A small quadcopter lands on four legs, one under each motor. The same leg sets the motor's height. Sizes are in mm from the motor's axis and the underside of the 1.6 thick frame board.

1. The board has two plated slots, 1.8 wide with round ends, on the arm's line. Both start 6.1 from the axis; one ends at 9.7, the other is open outward.
2. The motor, 7.0 across, must stop with its end 3.4 below the board. It is pushed down hard when its propeller goes on.
3. A rubber mount round the motor is 11.2 across and reaches 2.5 below the board, its lower edge rounded at 1.6.
4. Two motor leads, 0.7 thick, come straight down 1.5 either side of the arm's line.
5. A battery tray hangs 8.6 below the board and must clear the floor by at least 2.
6. Landing load: 14 N up at the foot, and 7 N sideways in a skid.
7. 20,000 a year.

A flat plate standing in the arm's line does all of this. I rout it from 1.6 mm FR4, whose plated lands can be soldered straight into the slots. At 1.6 mm thick it passes between the motor leads with 0.35 mm to spare on each side.

The foot is 11 mm down, 2.4 mm below the tray. From there the plate widens to two tabs, each 2 mm wide. They stand 1.3 mm above the board, so solder can form a fillet on top. Shoulders beside the tabs bear on the board, so the landing load doesn't hang on solder.

Between the shoulders a flat seat 3.4 mm down stops the motor. The sides above it stand 5.7 mm from the axis, 0.1 mm clear of the rubber.

In a skid, 7 N x 11 mm on two tabs gives 77 / (2 x 2 x 1.6² / 6) = 45 MPa, which FR4 carries. Two 0.5 mm plated holes at each tab tie the lands of both faces together, against peeling.

CAD program (FreeCAD, mm):

```python
"""Leg, drawn lying flat: y points up from the board's underside, and the motor's axis is the line x = 0, z = 0.8."""

import FreeCAD as App
import Part
from FreeCAD import Vector

BOARD_T = 1.6  # thickness of the frame board, and of the leg
ROUTER_R = 0.5  # smallest inside corner of a routed outline
BLEND_R = 1
LEG_H, LEG_PROUD = 11, 1.3
LEG_IN, LEG_TAB, LEG_OUT, LEG_KNEE, LEG_FOOT = 5.7, 7.1, 9.1, 1.6, 1.2  # half widths and the knee's depth
LEG_HOLE, LEG_HOLES_Y = 0.5, (-1, 2)  # plated, below and above the arm: they rivet the lands of both faces together
CAN_D = 7
CAN_L = 16
CAN_UP = 11


def leg_outline():
    """Two tabs stand in the arm's plated slots, the shoulders at y = 0 bear under the board, and the motor's end stops on the seat between them."""
    top, seat = BOARD_T + LEG_PROUD, BOARD_T + CAN_UP - CAN_L
    half = [(LEG_FOOT, -LEG_H), (LEG_OUT, -LEG_KNEE), (LEG_OUT, top), (LEG_TAB, top), (LEG_TAB, 0), (LEG_IN, 0), (LEG_IN, -LEG_KNEE), (CAN_D / 2 + BLEND_R, seat)]
    points = half + [(-x, y) for x, y in half[::-1]]
    return Part.Face(Part.makePolygon([Vector(x, y, 0) for x, y in points + points[:1]]))


def upright_edges(shape):
    return [e for e in shape.Edges if e.BoundBox.ZLength > BOARD_T / 2]


def leg_holes():
    return [(side * (LEG_TAB + LEG_OUT) / 2, y) for side in (-1, 1) for y in LEG_HOLES_Y]


leg = leg_outline().extrude(Vector(0, 0, BOARD_T))
leg = leg.makeFillet(BLEND_R, [e for e in upright_edges(leg) if e.CenterOfMass.y < -1])
leg = leg.makeFillet(ROUTER_R, [e for e in upright_edges(leg) if e.CenterOfMass.y > 1 or abs(abs(e.CenterOfMass.x) - LEG_TAB) < 0.01])  # the round tab ends lead in
leg = leg.cut([Part.makeCylinder(LEG_HOLE / 2, BOARD_T + 2, Vector(x, y, -1)) for x, y in leg_holes()])

result = leg
Part.show(result)
```
